- Fixed centre post on which the upper body of a desk phone holder turns. It also holds the motor's shaft still.
- Datum: turning axis, desk at z = 0.
- Dish below: a 13 mm boss up to z 11.0 with a 1.4 mm key, up to z 10.5, at 270°, and three 2 mm screws rising from z 10.4 to 14.9 on a 14.5 mm radius, at 90°, 210° and 330°.
- A loose steel ring, 58/38 mm, top at z 11.2, must be kept down.
- Two bearings, 12 mm bore, 4 mm wide, from z 13.4 and z 19.0. The lower ring is held; the upper must slide under a wave washer, 0.6 mm high as fitted, and a 1 mm snap ring for 12 mm shafts.
- Their housing, 21.6 mm across, ends at z 13.6; the body's floor is at z 17.6.
- Motor from above: 5 mm shaft ending at z 16, 3 mm across flats up to z 22; 7.6 mm nose down to z 24.5; face at z 26.
- Loads: 30 mN m, 100 N down.
- 50,000 yearly.

One bearing ring has to slide and the other has to stay put, on the same post. Acetal suits both: it slides dry and its ribs yield without cracking.

Eight crush ribs measure 12.1 mm across under the lower ring. Above them the journal is 11.95 mm at the foot of the upper ring, so the wave washer can push that ring down and preload the pair. Draft widens the post downward, to 12.07 mm between the ribs at the lower ring's foot, so over the last 3 mm that ring presses on the whole round as well, by up to 0.07 mm. This strains the acetal by 0.6%, which it bears. The snap ring's groove is 11.3 mm across, formed by two mould jaws.

The 100 N lands on the shoulder under the lower ring, about 29 mm², at 3.5 MPa.

The shaft's flats enter between four ribs 2.9 mm apart, which take out the play. The ribs are 2.2 mm apart along each flat, so 30 N mm puts 14 N on each loaded one.

A 42 mm flange overlaps the steel ring by 2 mm all round. Three bosses take the screws with 4.5 mm of thread. The thick root is cored from below, which leaves 1.3 mm beside the flats and 1.7 mm outside the core. The walls are still not even: 3.4 mm stays solid at the ends of the flats, and 3.3 mm round the bore above them, so the journal can sink there and sit looser in the upper ring. The first mouldings must be measured there, and the mould cut deeper where they have sunk.

CAD program (build123d, mm):

```python
"""Hub."""

import math
from build123d import *

WALL = 2.0
RIB = 1.2
DRAFT = 1.0
RIB_DRAFT = 0.6
GAP = 0.1  # between mouldings that meet
PLAY = 0.2  # across what goes into a moulding
CRUSH = 0.1  # across crush ribs
LEAD_IN = 0.3
ROOT_ROUND = 0.5  # in inside corners
PILOT_D = 1.6
BOSS_D = 4.4
BASE_Z = 6.7
BASE_FLOOR_Z = BASE_Z + WALL
HUB_SCREWS, HUB_SCREW_R, HUB_SCREW_ANGLE = 3, 14.5, 90
HUB_SEAT_Z = 10.4
KEY_W, KEY_ANGLE = 1.4, 270  # clocks the hub
WEIGHT_T = 2.5
INSERT_BOSS_D = 13.0
INSERT_BOSS_Z = 11.0
BEARING_BORE = 12.0
BEARING_W = 4.0
INNER_RING_D = 13.8
BEARING_Z = 13.4
SEAT_L = 3.0
SHOULDER_T = 1.6
CRUSH_RIBS, CRUSH_RIB_D, JOURNAL_D = 8, 2.0, 11.95  # the journal at the foot of the upper inner ring, a sliding fit
WAVE_H = 0.6
GROOVE_D = 11.3
RING_T = 1.0
SHOULDER_Z = BEARING_Z + BEARING_W
UPPER_BEARING_Z = SHOULDER_Z + SHOULDER_T
BEARING_TOP_Z = UPPER_BEARING_Z + BEARING_W
RING_Z = BEARING_TOP_Z + WAVE_H
HUB_D, HUB_PLATE_T, HUB_BOSS_Z, HUB_TOP_Z, HUB_PILOT_H = 42.0, 1.8, 15.6, 25.6, 1.8
HUB_BORE_Z, HUB_CORE_R, HUB_CORE_X, FLAT_RIB_D, FLAT_RIB_PITCH = 15.7, 4.3, 2.9, 1.0, 2.2
HUB_PLATE_Z = BASE_FLOOR_Z + WEIGHT_T
MOTOR_Z = 26.0
MOTOR_NOSE_D = 7.6
MOTOR_NOSE_H = 1.5
SHAFT_D = 5.0
SHAFT_L = 10.0
SHAFT_FLATS = 3.0
FLAT_L = 6.0


def tan(degrees):
    return math.tan(math.radians(degrees))


def polar(radius, degrees):
    return radius * math.cos(math.radians(degrees)), radius * math.sin(math.radians(degrees))


HUB_BOSSES = [polar(HUB_SCREW_R, HUB_SCREW_ANGLE + 360 * k / HUB_SCREWS) for k in range(HUB_SCREWS)]


def post(d, z_tip, z_root, at=(0, 0), draft=RIB_DRAFT):
    """A boss or a core pin: d across at its tip, and wider by its draft toward its root."""
    height = abs(z_root - z_tip)
    way = Plane((*at, z_tip), x_dir=(1, 0, 0), z_dir=(0, 0, z_root - z_tip))
    if not draft:
        return Solid.make_cylinder(d / 2, height, way)
    return Solid.make_cone(d / 2, d / 2 + height * tan(draft), height, way)


def rib(a, b, t, z_root, z_tip, draft=RIB_DRAFT):
    """A straight rib from a to b, t thick at its root."""
    (ax, ay), (bx, by) = a, b
    with BuildPart() as p:
        with BuildSketch(Plane.XY.offset(z_root)):
            with Locations(((ax + bx) / 2, (ay + by) / 2)):
                Rectangle(math.dist(a, b), t, rotation=math.degrees(math.atan2(by - ay, bx - ax)))
        extrude(amount=z_tip - z_root, taper=draft)
    return p.part


def ring_rib(r, t, z_root, z_tip, arc=360):
    """A round rib of middle radius r, t thick at its tip."""
    more = abs(z_tip - z_root) * tan(RIB_DRAFT)
    with BuildPart() as p:
        with BuildSketch(Plane.XZ):
            Polygon((r - t / 2 - more, z_root), (r + t / 2 + more, z_root), (r + t / 2, z_tip), (r - t / 2, z_tip), align=None)
        revolve(axis=Axis.Z, revolution_arc=arc)
    return p.part


def mouth(d, z, way, at=(0, 0), size=LEAD_IN):
    """The lead-in of a bore that runs from z the given way."""
    return post(d - 2 * GAP, z + way * (size + GAP), z - way * GAP, at, 45)


def level(part, z):
    """The part's level faces at height z."""
    return part.faces().filter_by(Plane.XY).filter_by_position(Axis.Z, z - GAP / 2, z + GAP / 2)


plate_top = HUB_PLATE_Z + HUB_PLATE_T
with BuildPart() as p:
    # Flange, whose rim holds the steel ring down, with a pilot round the dish's boss
    add(post(HUB_D, HUB_PLATE_Z, plate_top, draft=DRAFT))
    add(ring_rib((INSERT_BOSS_D + RIB) / 2 + GAP, RIB, HUB_PLATE_Z, HUB_PLATE_Z - HUB_PILOT_H))
    add(mouth(INSERT_BOSS_D + 2 * GAP, HUB_PLATE_Z - HUB_PILOT_H, 1), mode=Mode.SUBTRACT)
    add(rib((0, 0), polar(INSERT_BOSS_D / 2 + WALL, KEY_ANGLE), KEY_W + 2 * LEAD_IN, BASE_FLOOR_Z, INSERT_BOSS_Z - LEAD_IN, 3), mode=Mode.SUBTRACT)
    for at in HUB_BOSSES:
        add(post(BOSS_D, HUB_SEAT_Z, HUB_PLATE_Z, at))
        add(post(BOSS_D, HUB_BOSS_Z, plate_top, at))
        add(post(PILOT_D, HUB_SEAT_Z, HUB_BOSS_Z, at, 0), mode=Mode.SUBTRACT)
        add(mouth(PILOT_D, HUB_SEAT_Z, 1, at), mode=Mode.SUBTRACT)
    fillet([e for wire in level(p, plate_top)[0].inner_wires() for e in wire.edges()], ROOT_ROUND)
    # Shoulder, snap ring groove, and the journal on which the wave washer slides the upper inner ring
    journal, groove, neck = JOURNAL_D / 2, RING_Z - PLAY, RING_Z + RING_T
    drafted = lambda z: (journal + (UPPER_BEARING_Z - z) * tan(RIB_DRAFT), z)
    with BuildSketch(Plane.XZ):
        Polygon((0, plate_top), (INNER_RING_D / 2 + LEAD_IN, plate_top), (INNER_RING_D / 2, BEARING_Z), drafted(BEARING_Z), drafted(groove),
                (GROOVE_D / 2, groove), (GROOVE_D / 2, neck), (journal, neck), (journal, HUB_TOP_Z - 0.5), (journal - LEAD_IN, HUB_TOP_Z), (0, HUB_TOP_Z), align=None)
    revolve(axis=Axis.Z)
    # Crush ribs grip the lower inner ring; toward its foot the drafted post between them grips it too
    with PolarLocations((BEARING_BORE + CRUSH - CRUSH_RIB_D) / 2, CRUSH_RIBS):
        add(post(CRUSH_RIB_D, BEARING_Z, SHOULDER_Z, draft=0))
        add(post(CRUSH_RIB_D - 2 * LEAD_IN, SHOULDER_Z + BEARING_W - SEAT_L, SHOULDER_Z, draft=16))
    # Bore for the motor's shaft: round above, and below with two flats whose crush ribs take up the backlash
    flats_z = MOTOR_Z - SHAFT_L + FLAT_L - LEAD_IN
    add(post(SHAFT_D + PLAY, flats_z, MOTOR_Z), mode=Mode.SUBTRACT)
    nose_z = MOTOR_Z - MOTOR_NOSE_H - LEAD_IN
    add(post(MOTOR_NOSE_D + 2 * LEAD_IN, nose_z, MOTOR_Z), mode=Mode.SUBTRACT)
    add(mouth(SHAFT_D + PLAY, nose_z, -1), mode=Mode.SUBTRACT)
    with BuildSketch(Plane.XY.offset(HUB_BORE_Z)):
        Circle((SHAFT_D + PLAY) / 2)
        Rectangle(SHAFT_FLATS + PLAY, 2 * SHAFT_D, mode=Mode.INTERSECT)
        with GridLocations(SHAFT_FLATS - CRUSH + FLAT_RIB_D, FLAT_RIB_PITCH, 2, 2):
            Circle(FLAT_RIB_D / 2, mode=Mode.SUBTRACT)
    extrude(amount=flats_z - HUB_BORE_Z, mode=Mode.SUBTRACT)
    # A core from below thins the root, and its two prongs the walls beside the flats
    with BuildPart(mode=Mode.SUBTRACT):
        add(post(2 * HUB_CORE_R, flats_z - RIB, HUB_PLATE_Z))
        add(rib((0, -BEARING_BORE), (0, BEARING_BORE), 2 * HUB_CORE_X, flats_z, HUB_BORE_Z - HUB_PLATE_T), mode=Mode.SUBTRACT)

result = p.part
```
